Two of these carry a 26 kg slide-in battery on the steel base plate of a mobile robot, 60 mm to either side of the battery's middle, and it is drawn out over them through a side hatch. Distances run from the battery's back face toward the hatch: the battery is 420 mm long, an M6 screw holds its flat ear at 427 mm, the side panel's inner face is at 533 mm, and behind the datum a steel hook stands on the part from 15 to 33 mm. A stop bar 34.9 mm high on the plate must let the battery's sole pass but catch a 10 mm keel under it; drawn out by 390 mm, the battery loads the hatch end of each with about 200 N. Yearly need: 200.

The stop bar sets the height. The sole must run above 34.9 mm, and below 44.9 mm or the keel misses the bar. Square steel tube of 38.1 mm gives the sole 3.2 mm of clearance and the keel 6.8 mm of bite.

It is sawn to 563 mm. One end reaches 35 mm behind the battery, so the hook has a full footing; the other stops 5.5 mm short of the side panel, to support the drawn battery as far out as possible.

The steel is S235, which welds to the base plate and is coated with it. A 3 mm wall also takes a countersunk M6 rivet nut, 101 mm from the hatch end. The nut lies below the surface, so the battery's ear sits flat and its sole slides over without catching. At 200 N the section is far from its limit.

The part in build123d (millimetres):

```python
"""Battery rail. It lies along z with its top toward -x: z = 0 is the hatch end, and the battery's back face is at z = 528."""

import math
from typing import NamedTuple
from build123d import *

SHEET = 1.52
RIB = 3.04
PLATE = 6.35
DECK_T = 12.7
TUBE, TUBE_WALL = 38.1, 3
PITCH = {2.5: 0.45, 3: 0.5, 4: 0.7, 5: 0.8, 6: 1, 8: 1.25, 16: 1.5, 22: 1.5, 25: 1.5}
CLEARANCE = {2.5: 2.9, 3: 3.4, 4: 4.5, 5: 5.5, 6: 6.6, 8: 9}
SUNK = 0.4  # countersunk heads lie this far under the surface
RIVET_NUT, RIVET_HEAD = {5: (7, 12), 6: (9, 14)}, 1.2  # countersunk rivet nuts: shank and length
AHEAD = (1, 0, 0)
ASTERN = (-1, 0, 0)
MOUNT_PITCH = (96, 120)
ARM_Y = -80
HALF_WIDTH = 305
DECK_Z = 680
SLOT_Z = 512
UNDER_DECK, INSIDE_Y = DECK_Z - DECK_T, HALF_WIDTH - SHEET
BASE_Z = 160
BASE_TOP, RAIL_Z, POST_Y = BASE_Z + PLATE, UNDER_DECK - TUBE, INSIDE_Y - TUBE / 2
POST_X = 416
POST_FOOT_Z = 90
RAIL_END_X = 470
FLOOR_SCREWS_Y = (-180, 180)
PANEL_SCREW_Z = 116
REAR_SCREW_Z = 531
FRONT_SCREW_Z = 489
HATCH_SCREW_Z = (221, 480)
DECK_SCREWS_X = (-380, -20, 400)
BOSS_D = 15.875
BATTERY_AT, BATTERY_SIZE, BATTERY_RAILS_X, BATTERY_RAIL_Y = (-25, 20), (260, 420, 200), (-85, 35), (-298, 265)
EAR = 14


class Bore(NamedTuple):
    """A hole from a point on the surface. m: the thread's size; sink: the countersink's diameter."""
    at: tuple
    along: tuple
    d: float
    depth: float
    through: bool = True
    m: float = 0
    sink: float = 0
    reamed: bool = False


def clear(at, along, m, depth, sunk=False):
    return Bore(tuple(at), tuple(along), CLEARANCE[m], depth, sink=2.24 * m + 2 * SUNK if sunk else 0)


def tap_drill(m):
    return round(m - PITCH[m] + 0.001, 2 if m < 3 else 1)


def drill_depth(hole):
    """The depth of the full diameter of a blind hole."""
    return hole.depth + (3 * PITCH[hole.m] if hole.m else 1 if hole.reamed else 0)


class Blend(float):
    """The radius of a rounded corner of a profile."""


def broken(profile):
    """A profile of (r, z) corners in which a third number is a chamfer, unless it is a Blend."""
    points = []
    for before, corner, after in zip(profile[-1:] + profile[:-1], profile, profile[1:] + profile[:1]):
        here = Vector(*corner[:2])
        points += [tuple(here + (Vector(*other[:2]) - here).normalized() * corner[2])[:2] for other in (before, after)] if len(corner) > 2 and not isinstance(corner[2], Blend) else [corner]
    return points


def turn(profile, mode=Mode.ADD, at=Location()):
    """Revolves an (r, z) profile about the z axis of a place."""
    plane = Plane(at * Plane.XZ.location)
    with BuildSketch(plane) as section:
        Polygon(*(corner[:2] for corner in broken(profile)), align=None)
        for r, z, radius in (corner for corner in broken(profile) if len(corner) > 2):
            fillet(section.vertices().sort_by_distance((r, z, 0))[0], radius)
    return revolve(section.sketch, Axis(plane.origin, plane.y_dir), mode=mode)


def about(middle, size):
    return middle - size / 2, middle + size / 2


def drill(holes):
    """Cuts holes: threads plain at their major diameter, blind ones down to the drill's point."""
    cutters = []
    for h in holes:
        r, lead = h.d / 2, 0.6
        mouth = [(0, -lead), (h.sink / 2, -lead), (h.sink / 2, 0), (r, h.sink / 2 - r)] if h.sink else [(0, -lead), (r, -lead)]
        core, deep = tap_drill(h.m) / 2 if h.m else r, drill_depth(h)
        end = [(r, h.depth + lead), (0, h.depth + lead)] if h.through else [*([(r, h.depth), (core, h.depth)] if h.m else []), (core, deep), (0, deep + 0.6 * core)]
        cutters.append(turn(mouth + end, Mode.PRIVATE, Plane(h.at, z_dir=h.along).location))
    add(cutters, mode=Mode.SUBTRACT)


def tube(length, holes=()):
    with BuildPart() as part:
        with BuildSketch():
            RectangleRounded(TUBE, TUBE, TUBE_WALL + 0.5)
            RectangleRounded(TUBE - 2 * TUBE_WALL, TUBE - 2 * TUBE_WALL, 0.5, mode=Mode.SUBTRACT)
        extrude(amount=length)
        if holes:
            drill(holes)
    return part.part


def nut_holes(m, places):
    """For rivet nuts."""
    return [Bore((-TUBE / 2, 0, z), AHEAD, RIVET_NUT[m][0], TUBE_WALL, sink=RIVET_NUT[m][0] + 2 * (RIVET_HEAD + 0.1)) for z in places]


def inner_holes(m, places):
    """The screw's head passes one wall and bears on the inside of the other."""
    return [h for z in places for h in (clear((-TUBE / 2, 0, z), AHEAD, m, TUBE_WALL), Bore((TUBE / 2, 0, z), ASTERN, 2 * m, TUBE_WALL))]


SPAN, RAIL_FROM = 2 * POST_Y - TUBE, -POST_X - TUBE / 2
BATTERY_SCREWS = [(x, BATTERY_AT[1] - (BATTERY_SIZE[1] + EAR) / 2) for x in BATTERY_RAILS_X]
TUBES = {"Rear post": (RAIL_Z - POST_FOOT_Z, nut_holes(5, [z - POST_FOOT_Z for z in (PANEL_SCREW_Z, REAR_SCREW_Z)])),
         "Front post": (SLOT_Z - RIB - POST_FOOT_Z, nut_holes(5, [z - POST_FOOT_Z for z in (PANEL_SCREW_Z, FRONT_SCREW_Z)])),
         "Bay post": (RAIL_Z - BASE_TOP, nut_holes(6, [z - BASE_TOP for z in HATCH_SCREW_Z])),
         "Top rail": (RAIL_END_X - RAIL_FROM, nut_holes(6, [x - RAIL_FROM for x in DECK_SCREWS_X])),
         "Arm rail": (SPAN, [Bore((-TUBE / 2, 0, SPAN / 2 + ARM_Y + y), AHEAD, math.ceil(BOSS_D), TUBE) for y in about(0, MOUNT_PITCH[1])]),
         "Cross rail": (SPAN, inner_holes(5, [SPAN / 2 + y for y in FLOOR_SCREWS_Y])),
         "Battery rail": (BATTERY_RAIL_Y[1] - BATTERY_RAIL_Y[0], nut_holes(6, [BATTERY_SCREWS[0][1] - BATTERY_RAIL_Y[0]]))}

result = tube(*TUBES['Battery rail'])
```
